- Floor of an indoor robot's chassis, 58 kg laden. 200 a year.
- Datum: centre; x sideways, y rearward, mm. Underside 66 above the floor.
- Edge: welded into a steel ring, 227 inside radius, 25 high.
- Tyres 165 × 45 at x ±170, axle 82.5 above the floor; they move 9 vertically and 5 lengthwise. With them move axle towers (x 109–139, y ±22), motor leads (from x 80) and brake heads (x 196–204, y ±10).
- Rear castor arms move at x 37–87, behind y 130.
- Front castors: (±75.8, −182.9), turned 22.5°, 5.5 holes on a 38 square.
- M5 threads of neighbours: pivot blocks (±99.7, 80/96); uprights (±101/±123, ±139).
- 5.5 holes of neighbours: battery straps (±88, ±60), battery stop (±18, 130).
- Skirt standoffs, 7.1 shank: radius 215, on the diagonals.
- Drop sensors: 3.4 holes (±124, ±157/±179), lead at (±124, ±168).

Everything mounts on one level, so a flat laser-cut plate does the job without a frame. It is 5 mm mild steel: M5 threads cut straight into it get six turns, and castors and battery fittings need no nuts. Where the neighbour has the thread, the plate has 5.5 mm clearance holes.

The radius is 226.8, which leaves 0.2 mm to the ring for welding. The wheel wells are 57 × 182. A tyre is at most 82.5 mm long each way at this level and moves 5, so 3.5 mm stays free at each end. Side windows of 58, 24 and 34 mm let tower, lead and brake head sink with the wheel. Two notches, open to the rear edge, clear the castor arms by 3 to 4 mm.

At the well corners only about 9 mm of plate is left, and the notches break the edge. The welded ring bridges both. Threads are masked when the plate is powder-coated.

The part in CadQuery (millimetres):

```python
"""Base plate."""

import math
import cadquery as cq

CLEAR = {3: 3.4, 4: 4.5, 5: 5.5, 6: 6.6, 8: 9}
STANDOFF_M4 = 7.1
BASE_R = 230
BLOCK_SCREW_R = 215
BASE_PLATE_T = 5
CARRIER_T = 3
PLATE_R = BASE_R - CARRIER_T - 0.2
UPRIGHT = (112, 122)
UPRIGHT_SCREWS = (22, 17)
BATTERY = (150, 220, 105)
STRAP_SCREW = (88, 60)
STOP_SCREW = (18, 20)
CASTOR_SCREWS = 38
FRONT_CASTOR = (198, 22.5)  # by radius and angle
DROP_SENSOR = (124, 168)
DROP_SCREWS = 22
DROP_LEAD = 10
TRACK = 340
HEAD_NOTCH = (207, 34)
END_FLOAT = 0.3
BUSH_FLANGE = 1
ROCKER_X = 124
ROCKER_W = 30
PIVOT_Y = 88
SUPPORT = (16, 26, 42)
SUPPORT_SCREWS = 16
SUPPORT_X = ROCKER_X - ROCKER_W / 2 - BUSH_FLANGE - END_FLOAT - SUPPORT[0] / 2
WELL, TOWER_WINDOW, LEAD_WINDOW, CASTOR_NOTCH = (57, 182), (104, 58), (80, 24), (33, 90, 124)
SIDES = (1, -1)


def four(x, y, at=(0, 0)):
    return [(at[0] + i * x, at[1] + j * y) for i in SIDES for j in SIDES]


def polar(r, angle):
    return r * math.cos(math.radians(angle)), r * math.sin(math.radians(angle))


def both_sides(x, y=0):
    return [(s * x, y) for s in SIDES]


CASTOR_PATTERN = four(CASTOR_SCREWS / 2, CASTOR_SCREWS / 2)
CASTOR_PLACES = [
    cq.Location((0, 0, 0), (0, 0, 1), s * FRONT_CASTOR[1]) * cq.Location((0, -FRONT_CASTOR[0], 0))
    for s in SIDES
]
CASTOR_HOLES = [
    (place * cq.Location((x, y, 0))).toTuple()[0][:2] for place in CASTOR_PLACES for x, y in CASTOR_PATTERN
]
UPRIGHT_HOLES = [(x + i * UPRIGHT_SCREWS[0] / 2, y) for x, y in four(UPRIGHT[0], UPRIGHT[1] + UPRIGHT_SCREWS[1]) for i in SIDES]
SUPPORT_HOLES = four(SUPPORT_X, SUPPORT_SCREWS / 2, (0, PIVOT_Y))
DROP_HOLES = [(x, y + i * DROP_SCREWS / 2) for x, y in four(*DROP_SENSOR) for i in SIDES]
BLOCK_ANGLES = (225, 315, 45, 135)
STOP_HOLES = both_sides(STOP_SCREW[0], BATTERY[1] / 2 + STOP_SCREW[1])

wells = cq.Workplane("XY").pushPoints(both_sides(TRACK / 2)).rect(*WELL).extrude(BASE_PLATE_T)
for x, width in (TOWER_WINDOW, LEAD_WINDOW, HEAD_NOTCH):
    wells = (
        wells.pushPoints(both_sides((TRACK / 2 + x) / 2))
        .rect(abs(TRACK / 2 - x), width)
        .extrude(BASE_PLATE_T)
    )
wells = (
    wells.pushPoints(both_sides(sum(CASTOR_NOTCH[:2]) / 2, CASTOR_NOTCH[2] + PLATE_R / 2))
    .rect(CASTOR_NOTCH[1] - CASTOR_NOTCH[0], PLATE_R)
    .extrude(BASE_PLATE_T)
    .edges("|Z")
    .fillet(3)
)

plate = (
    cq.Workplane("XY", origin=(0, 0, BASE_PLATE_T))
    .circle(PLATE_R)
    .extrude(-BASE_PLATE_T)
    .cut(wells)
    .pushPoints(CASTOR_HOLES + STOP_HOLES + four(*STRAP_SCREW))
    .hole(5)
    .pushPoints(UPRIGHT_HOLES + SUPPORT_HOLES)
    .hole(CLEAR[5])
    .pushPoints([polar(BLOCK_SCREW_R, a) for a in BLOCK_ANGLES])
    .hole(STANDOFF_M4)
    .pushPoints(DROP_HOLES)
    .hole(3)
    .pushPoints(four(*DROP_SENSOR))
    .hole(DROP_LEAD)
)

result = plate
```
